Trolleys run into the front of a warehouse robot, and a laser scanner stands just behind its thin plastic nose. This part must take a push of 1 kN, 17 mm above the shelf on which the scanner's holder is mounted, and lead it into that shelf. From the robot's centre, with x negative forward and z from the shelf's top: the nose's inner face is at x = -365 on the centre line and -361 at y = ±88, the scanner's front at x = -342, and its holder reaches y = ±63 and is lifted out upward. The shelf has M5 threads at x = -309 and -293, y = ±77. A plastic panel lies 40 mm above the shelf. One robot needs one; the plan is 400 robots a year.

There are about 22 mm between the scanner and the nose, and the force has to get round the holder on both sides. I bend one 6 mm plate of S355MC steel: an upright bar across the front, and two flat arms back along the shelf. It is laser cut and zinc plated.

The bar's front face is at x = -359, so the nose can give 2 to 6 mm before it touches steel. Behind the bar 11 mm remain to the scanner. It is 36 mm high, 4 mm below the panel, and 176 mm wide.

The arms run from y = 66 to 88 and pass the holder with 3 mm. The opening between them continues up through the bend to 15 mm, so the push at 17 mm still meets the bar. Two screws hold each arm.

At the bend the force has a lever of 14 mm to the plate's middle. The two arms, 22 x 6 mm each, see 14 N m / 264 mm³ = 53 MPa. A push on the middle is harder on the bar, 21 x 6 mm over 154 mm: 153 MPa if the arms hold its ends, 306 MPa if these can turn. The true value lies between, as the arms can turn a little in their screw holes. In mild steel S235, which yields at 235 MPa, the bar may stay bent: 306 MPa is 30% too much. So the plate is S355MC, which yields at 355 MPa and holds in both cases. It is made for cold bending; ordinary S355 could crack at the bend's inner radius of 6 mm. The bar is still to be tested.

The part in CadQuery (millimetres):

```python
"""Nose guard, of 6 mm S355MC. A bar just behind the shell's nose, on two arms that pass the scanner and are screwed to the front shelf."""

import cadquery as cq

GUARD_X, GUARD_Y, GUARD_T, GUARD_R, GUARD_H, GUARD_SCREW_X = (-359, -284), (66, 88), 6, 6, 36, (-309, -293)  # it takes a knock on the nose into the frame
CLEAR = {3: 3.4, 4: 4.5, 5: 5.5, 6: 6.6, 8: 9}  # clearance holes
SIDES = (-1, 1)  # left, right
GUARD_SCREWS = [(x, s * sum(GUARD_Y) / 2) for x in GUARD_SCREW_X for s in SIDES]

GUARD_SILL = GUARD_T + GUARD_R + 3  # the opening between its arms runs up through the bend to here

(front, back), (inner, outer), t = GUARD_X, GUARD_Y, GUARD_T
bend = t + GUARD_R

guard = (
    cq.Workplane("XZ")
    .moveTo(back, 0)
    .lineTo(front + bend, 0)
    .tangentArcPoint((front, bend), relative=False)
    .lineTo(front, GUARD_H)
    .lineTo(front + t, GUARD_H)
    .lineTo(front + t, bend)
    .tangentArcPoint((front + bend, t), relative=False)
    .lineTo(back, t)
    .close()
    .extrude(outer, both=True)
)
opening = (
    cq.Workplane("YZ")
    .rect(2 * inner, 2 * GUARD_SILL)
    .extrude(front)
    .edges("|X")
    .fillet(3)
)
screw_holes = cq.Workplane("XY").pushPoints(GUARD_SCREWS).circle(CLEAR[5] / 2).extrude(t)

result = guard.cut(opening).cut(screw_holes)
```
